This link joins a robot's shoulder and elbow axes, which are parallel and 360 mm apart. Both drives enter from the same side. Datum: that side's face, z = 0, and y from the shoulder axis.

- Shoulder drive: body Ø142, output face at z 30, boss Ø53, twelve M5 screws on Ø100, Ø4 pin.
- Elbow drive: body Ø110, output face at z 32, boss Ø48, twelve M4 screws on Ø77, Ø4 pin.

Each pin stands on its screws' circle, on the +y side, midway between two screws. The screws go in from the far side. The bodies turn relative to the link. So do their housings, 2 mm off the datum face; a V-ring on each closes the gap, and its lip runs on that face at Ø153 and Ø117. A Ø7.5 harness leaves each drive's centre on the far side and must run between them, held by two clips on M4 screws, under a removable aluminium cover on M3 screws, which is hollow up to z 57.5.

Peak torque is 350 N m at the shoulder and 165 N m at the elbow, and the load also twists the link. Low mass and stiffness both matter. Indoors, beside people; 150 a year.

The link is flat and needs two accurate sockets, so I pocket it from 6061-T6 plate. At this volume that costs no tooling.

The hubs are Ø156 and Ø120, 47 mm thick, with a thin rim up to 53 mm round the cover. This rim is only 2.6 mm wide, and left plain its ends would be points of 46° and 67°, where a hand can meet them; so its top edges are rounded by 0.5 mm, and its ends by 1.2 mm in plan. Beside these ends the cover leaves short edges bare at z 47; they are broken by 0.3 mm by hand before the link is painted, which isn't drawn. Their sockets, Ø144 and Ø112, clear the drive bodies by 1 mm all round. The floors under the screws are 8 and 6 mm thick and both end at z 38, so one 9 mm deep channel carries the harness from hub to hub. Over each drive the harness bends up to z 56, into the hollow of the cover.

The beam between is 100 mm wide and 47 mm thick. Three pockets leave 11 mm rims and a 5 mm web. The section modulus is about 45,000 mm³, so 350 N m gives only 8 MPa; the material is there for stiffness. Two 14 mm ribs at y 150 and 228 carry the clips. Pocket corners are R10 for a stout cutter.

The open channel is soft in twist. Fifteen M3 threads along the rims let the cover close it.

CAD program (FreeCAD, mm):

```python
"""Upper arm, drawn from the brief's datum. J2 is the shoulder axis, J3 the elbow axis."""

import math
import FreeCAD as App
import Part
from FreeCAD import Vector

UPPER_L = 360
SEAM = 2  # gap between two links, closed by a V-ring
HUB2_D, HUB3_D, HUB_T, BEAM_W, ARM_T = 156, 120, 53, 100, 47
ARM_RIM, ARM_WEB, CHANNEL_DEEP, POCKET_R = 11, 5, 9, 10
RIM_ENDS = (52, UPPER_L - 22)  # where the hubs' rims round the cover end
RIM_ROUND = (0.5, 1.2)  # radii of the rims' top edges, and of their ends in plan; a hand meets both
RIBS, RIB_T, RIB_CLEAR = (150, 228), 14, 6
COVER_INSET = 3
COVER_PLAY = 0.4
PITCH = {3: 0.5, 4: 0.7}
CORE = {3: 2.5, 4: 3.3}
CLEAR = {4: 4.5, 5: 5.5}
EDGE = 0.5
CENTRE = 0.02
LINK_DOWEL = 270
Z = Vector(0, 0, 1)


class Drive:
    """One size of joint. z runs toward the output, from the shoulder that the drive stands on in its housing."""

    def __init__(self, d, output_pcd, screw, screws, flange, hat, race, spline, plate, floor, sink, bearing):
        self.d = d  # output bearing, and the pilot of the housing
        self.output_pcd = output_pcd
        self.screw = screw
        self.screws = screws
        self.floor = floor  # of the link that is screwed to the output
        self.sink = sink  # shoulder to the housing's mouth
        self.output_z = flange + hat + race + 1 + spline + plate
        self.floor_z = self.output_z + floor
        self.boss_d = bearing[2] + 6
        self.dowel = min(screw, 4)


S32 = Drive(d=142, output_pcd=100, screw=5, screws=12, flange=6, hat=4, race=24, spline=14, plate=6, floor=8, sink=23,
            bearing=("6807", 35, 47, 7))
S25 = Drive(d=110, output_pcd=77, screw=4, screws=12, flange=5, hat=3, race=21, spline=10, plate=5, floor=6, sink=11,
            bearing=("6806", 30, 42, 7))


def section(*corners):
    """Half section of a round piece, from corners (diameter, z)."""
    points = [Vector(d / 2, 0, z) for d, z in corners]
    return Part.Face(Part.makePolygon(points + points[:1]))


def polar(pcd, z, angles):
    return [Vector(pcd / 2 * math.cos(math.radians(a)), pcd / 2 * math.sin(math.radians(a)), z) for a in angles]


def spaced(count):
    return [(k + 0.5) * 360 / count for k in range(count)]


def socket_section(g):
    """Room for gear and output flange in the link that they carry, from its mouth to the pilot."""
    wide, mouth = g.d + 2, g.sink + SEAM
    return section((0, mouth), (wide + 2 * EDGE, mouth), (wide, mouth + EDGE), (wide, g.output_z),
                   (g.boss_d + 2 * EDGE, g.output_z), (g.boss_d, g.output_z + EDGE),
                   (g.boss_d, g.floor_z + 2), (0, g.floor_z + 2))


def socket_holes(g):
    low, deep = g.output_z - 1, g.floor + 3
    screws = [Part.makeCylinder(CLEAR[g.screw] / 2, deep, at) for at in polar(g.output_pcd, low, spaced(g.screws))]
    dowels = [Part.makeCylinder((g.dowel + CENTRE) / 2, deep, at) for at in polar(g.output_pcd, low, [LINK_DOWEL])]
    return screws + dowels


def tapped(d, depth, places):
    """Blind tapped holes, each going down from its place."""
    drilled = depth + 3 * PITCH[d]
    tool = section((0, 1), (d, 1), (d, -depth), (CORE[d], -depth), (CORE[d], -drilled),
                   (0, -drilled - 0.3 * CORE[d])).revolve(Vector(), Z, 360)
    return [tool.translated(at) for at in places]


HALF_TURN = App.Rotation(Z, 180)
ARM_SOCKETS = ((S32, App.Placement(Vector(0, 0, -S32.sink - SEAM), HALF_TURN)),
               (S25, App.Placement(Vector(0, UPPER_L, -S25.sink - SEAM), HALF_TURN)))
CHANNEL_Z = ARM_T - CHANNEL_DEEP


def corner_arc(start, centre, end):
    """The shorter arc from start to end."""
    middle = (start - centre + end - centre).normalize() * (start - centre).Length
    return Part.Arc(start, centre + middle, end).toShape()


def outline_face(edges):
    return Part.Face(Part.Wire(Part.sortEdges(edges)[0]))


def bone(d2, d3, width, blend=0):
    """Two hubs and the beam between them."""
    edges, hub2, hub3 = [], [], []
    x = width / 2 + blend
    for s in (1, -1):
        beam = []
        for d, y, up, hub in ((d2, 0, 1, hub2), (d3, UPPER_L, -1, hub3)):
            r = d / 2
            away = Vector(s * x, up * math.sqrt((r + blend) ** 2 - x ** 2), 0)
            centre = Vector(0, y, 0) + away
            on_beam = Vector(s * width / 2, centre.y, 0)
            on_hub = Vector(0, y, 0) + away * (r / (r + blend))
            if blend:
                edges.append(corner_arc(on_hub, centre, on_beam))
            beam.append(on_beam)
            hub.append(on_hub)
        edges.append(Part.LineSegment(*beam).toShape())
    edges.append(Part.Arc(hub2[0], Vector(0, -d2 / 2, 0), hub2[1]).toShape())
    edges.append(Part.Arc(hub3[0], Vector(0, UPPER_L + d3 / 2, 0), hub3[1]).toShape())
    return outline_face(edges)


def arm_outline():
    return bone(HUB2_D, HUB3_D, BEAM_W, POCKET_R)  # the mill's radius between hub and beam


def cover_rim(hub_d, y, end, far):
    """What stands up from a hub round the cover, with its pointed ends rounded."""
    blend = RIM_ROUND[1]
    outer = hub_d / 2
    inner = outer - COVER_INSET + COVER_PLAY
    edges, tips = [], {1: [], -1: []}
    for r, centre_r in ((outer, outer - blend), (inner, inner + blend)):
        ends = []
        for s in (1, -1):
            h = end - y + far * blend
            centre = Vector(s * math.sqrt(centre_r ** 2 - h ** 2), h, 0)
            on_hub = centre * (r / centre_r)
            tip = Vector(centre.x, end - y, 0)
            edges.append(corner_arc(on_hub, centre, tip))
            ends.append(on_hub)
            tips[s].append(tip)
        edges.append(Part.Arc(ends[0], Vector(0, far * r, 0), ends[1]).toShape())
    edges += [Part.LineSegment(*tips[s]).toShape() for s in (1, -1)]
    rim = outline_face(edges).extrude(Vector(0, 0, HUB_T - ARM_T))
    top = [e for e in rim.Edges if e.CenterOfMass.z > HUB_T - ARM_T - 0.01]
    return rim.makeFillet(RIM_ROUND[0], top).translated(Vector(0, y, ARM_T))


def channel_outline():
    return bone(HUB2_D - 2 * (ARM_RIM + COVER_INSET), HUB3_D - 2 * (ARM_RIM + COVER_INSET), BEAM_W - 2 * ARM_RIM)


def arm_pockets():
    ends = [S32.d / 2 + RIB_CLEAR, *(y + s * RIB_T / 2 for y in RIBS for s in (-1, 1)), UPPER_L - S25.d / 2 - RIB_CLEAR]
    width = BEAM_W - 2 * ARM_RIM
    pockets = []
    for y0, y1 in zip(ends[::2], ends[1::2]):
        pocket = Part.makeBox(width, y1 - y0, ARM_T, Vector(-width / 2, y0, ARM_WEB))
        upright = [e for e in pocket.Edges if abs(e.BoundBox.ZLength - ARM_T) < 0.01]
        pockets.append(pocket.makeFillet(POCKET_R, upright))
    return pockets


def cover_screws(z):
    edge = ARM_RIM / 2 + 1
    low = polar(HUB2_D - 2 * (COVER_INSET + edge), z, (-135, -90, -45, 0, 180))
    high = [Vector(0, UPPER_L, 0) + at for at in polar(HUB3_D - 2 * (COVER_INSET + edge), z, (0, 60, 120, 180))]
    return low + high + [Vector(s * (BEAM_W / 2 - edge), y, z) for y in (85, 190, 295) for s in (-1, 1)]


CLIP_X = 11


def clip_places():
    return [Vector(CLIP_X, y, CHANNEL_Z) for y in RIBS]


def upper_arm_holes():
    return [*(hole.transformed(seat.toMatrix()) for g, seat in ARM_SOCKETS for hole in socket_holes(g)),
            *tapped(3, 8, cover_screws(ARM_T)), *tapped(4, 9, clip_places())]


def make_upper_arm():
    arm = arm_outline().extrude(Vector(0, 0, ARM_T))
    arm = arm.makeChamfer(1, [e for e in arm.Edges if e.CenterOfMass.z < 0.01])
    rims = [cover_rim(HUB2_D, 0, RIM_ENDS[0], -1), cover_rim(HUB3_D, UPPER_L, RIM_ENDS[1], 1)]
    arm = arm.multiFuse(rims).removeSplitter()
    channel = channel_outline().extrude(Vector(0, 0, CHANNEL_DEEP))
    arm = arm.cut(channel.translated(Vector(0, 0, CHANNEL_Z)))
    for pocket in arm_pockets():
        arm = arm.cut(pocket)
    for g, seat in ARM_SOCKETS:
        room = socket_section(g).revolve(Vector(), Z, 360)
        arm = arm.cut(room.transformed(seat.toMatrix()))
    return arm.cut(upper_arm_holes()).removeSplitter()


result = make_upper_arm()
Part.show(result)
```
